A welding torch hangs on a robot's tool flange by way of this part. The flange is 85 mm across, with eight M4 threads and a 3 mm dowel on a 72 mm circle, the dowel 11° counter-clockwise from a thread as seen from the torch, and a fixed cap lies 2.5 mm behind its face. The torch begins with an insulating disc 22 mm in front of the flange face: 64 mm across, with a 43.9 mm spigot 1.8 mm long and four M4 threads on a 53 mm circle, and no screw may go right through that disc. A 40 mm cable conduit passes through the centre. A collision can bring 47 N m of bending and 22 N m of twist; spatter and heat are usual. The need is 2,000 a year.

The two screw circles face opposite ways, so the mount is a thick disc that takes both. 6061-T6 is light on the wrist and turns well. Sheet could not hold both sets of heads.

It is 96 mm across. A recess 1.5 mm deep and 85.04 mm wide slips over the flange and centres the torch, and the rim still clears the cap behind by 1 mm. In front, a 44 mm recess takes the disc's spigot. The 41 mm bore passes the conduit.

The four torch screws go in from the rear, heads sunk below the flange face, and end inside the disc. The eight flange screws go in from the front, just outside the 64 mm disc, so the torch comes off without opening its insulated joint.

Two of those counterbores are opened to the rim as notches, and the rim has eight small blind holes.

The model, in FreeCAD:

```python
"""Torch mount. z runs along the flange's axis toward the torch, and the flange face lies at z = 75."""

import math

import FreeCAD as App
import Part
from FreeCAD import Vector

LEAD_IN = 0.5  # chamfer on every spigot, shaft end and bore
SLIP = 0.04
METRIC = {4: (0.7, 3.3, 4.5, 7, 3, 8)}
FLANGE_X = 75
TOOL_CIRCLE = 72
TOOL_HEAD = 89.5
MOUNT_HOLES = [(station, angle) for station in (80, 91) for angle in (-30, 30, 150, 210)]  # in the rim: station, angle
MOUNT_HOLE = (3, 3)  # diameter, depth


def turn(outline):
    """Revolves a half section of points (r, z) about z."""
    points = [Vector(r, 0, z) for r, z in outline]
    face = Part.Face(Part.makePolygon(points + points[:1]))
    return face.revolve(Vector(0, 0, 0), Vector(0, 0, 1), 360)


def around(shape, angle):
    return shape.rotated(Vector(0, 0, 0), Vector(0, 0, 1), angle)


def cleared(d, circle, angles, head, face, sunk):
    """Clearance holes; sunk: counterbored so far above the heads' seat."""
    r, wide = METRIC[d][2] / 2, METRIC[d][5] / 2
    way = Vector(0, 0, math.copysign(1, face - head))
    seat = Vector(circle / 2, 0, head)
    hole = Part.makeCylinder(r, abs(face - head) + 1, seat, way)
    hole = hole.fuse(Part.makeCylinder(wide, sunk, seat, way * -1))
    return [around(hole, angle) for angle in angles]


def reamed(d, length, circle, angle):
    """A dowel hole in the flange face, with the drill's point beyond the reamed depth."""
    depth = length / 2 + 0.5
    drill = d / 2 - 0.1
    x = circle / 2
    hole = Part.makeCylinder(d / 2, depth + 1, Vector(x, 0, FLANGE_X - 1))
    hole = hole.fuse([
        Part.makeCylinder(drill, 0.6, Vector(x, 0, FLANGE_X + depth)),
        Part.makeCone(drill, 0, 0.36 * drill, Vector(x, 0, FLANGE_X + depth + 0.6)),
    ])
    return around(hole, angle)


def drilled(d, depth, radius, station, angle):
    """A blind hole that ends in the drill's point."""
    inward = Vector(-1, 0, 0)
    hole = Part.makeCylinder(d / 2, depth + 1, Vector(radius + 1, 0, station), inward)
    hole = hole.fuse(Part.makeCone(d / 2, 0, 0.3 * d, Vector(radius - depth, 0, station), inward))
    return around(hole, angle)


# The half section (r, z), its outer corners chamfered
outer = 96 / 2
spigot = (85 + SLIP) / 2
bore = 41 / 2
recess = 44 / 2
short = 0.45  # chamfer beside the 1.5 mm steps
mount = turn([
    (outer - LEAD_IN, 73.5),
    (outer, 73.5 + LEAD_IN),
    (outer, 97 - LEAD_IN),
    (outer - LEAD_IN, 97),
    (recess + LEAD_IN, 97),
    (recess, 97 - LEAD_IN),
    (recess, 95),
    (bore + short, 95),
    (bore, 95 - short),
    (bore, FLANGE_X + LEAD_IN),
    (bore + LEAD_IN, FLANGE_X),
    (spigot, FLANGE_X),
    (spigot, 73.5 + short),
    (spigot + short, 73.5),
])

tool_screws = cleared(4, TOOL_CIRCLE, [45 * k for k in range(8)], TOOL_HEAD, FLANGE_X, sunk=9)
torch_screws = cleared(4, 53, [22.5 + 90 * k for k in range(4)], 81, 97, sunk=6)
tool_dowel = reamed(3, 10, TOOL_CIRCLE, 101)
mount = mount.cut(tool_screws + torch_screws + [tool_dowel])

notch = Part.makeBox(56 - TOOL_CIRCLE / 2, 14, 98 - TOOL_HEAD, Vector(TOOL_CIRCLE / 2, -7, TOOL_HEAD))
notch = notch.makeFillet(3, [e for e in notch.Edges if e.BoundBox.ZLength > 1])
mount = mount.cut([around(notch, angle) for angle in (0, 180)])

mount = mount.cut([drilled(*MOUNT_HOLE, outer, station, angle) for station, angle in MOUNT_HOLES])

result = mount.removeSplitter()
Part.show(result)
```
